A wine bottle travels lying down in a drone's plastic basket. Two of these supports carry its 80 mm body; another holds the neck.

The bottle's axis must lie 46.25 mm above the basket's floor, which is flat for about 108 mm across the bottle. People press the bottle in from above and lift it out by hand, and it should stay put while a strap is being closed over it. Glass must not touch anything hard.

Other goods bring the load to 3 kg, so count on 15 N for each support, plus vibration from the rotors. It has to be light, and we make only 200 a year, so no mould.

Foam gives the glass a soft seat and weighs almost nothing. Cut by laser from 10 mm sheet, the cradle needs no tool, and its whole shape is one flat outline.

An 80 mm round seat fits the bottle, with 6 mm of foam left beneath it. Spread over the seat's 80 x 10 mm, 15 N presses with only 0.02 MPa.

The sides rise 13 mm past the bottle's axis and end in rounded horns. The mouth between them is about 77.5 mm, so each horn gives a little over 1 mm as the bottle goes in and then holds it until the strap is closed. The horns are 9 mm thick beside the bottle. That makes the cradle 98 mm wide, which still stands on the flat part of the floor, where it is bonded.

CAD program (OpenSCAD, mm):

```openscad
// Bottle cradle. The bottle's axis is z and +y is up; the basket's floor is at y = -46.25.

$fn = 360;

BASKET_Z = 36;
BASKET_T = 1.75;
BOTTLE_D = 80;
BOTTLE_Z = 84;
CRADLE_T = 10;
d = BOTTLE_D;

width = d + 18;
top = d / 6;
floor_y = -(BOTTLE_Z - BASKET_Z - BASKET_T);
tip_r = 3;
spare = 2 * tip_r; // extra depth below the floor, so that only the tips are rounded

module outline() {
    intersection() {
        offset(r = tip_r) offset(delta = -tip_r)
            difference() {
                translate([-width / 2, floor_y - spare])
                    square([width, top - floor_y + spare]);
                circle(d = d);
            }
        translate([-width / 2 - 1, floor_y])
            square([width + 2, top - floor_y + 1]);
    }
}

linear_extrude(height = CRADLE_T) outline();
```
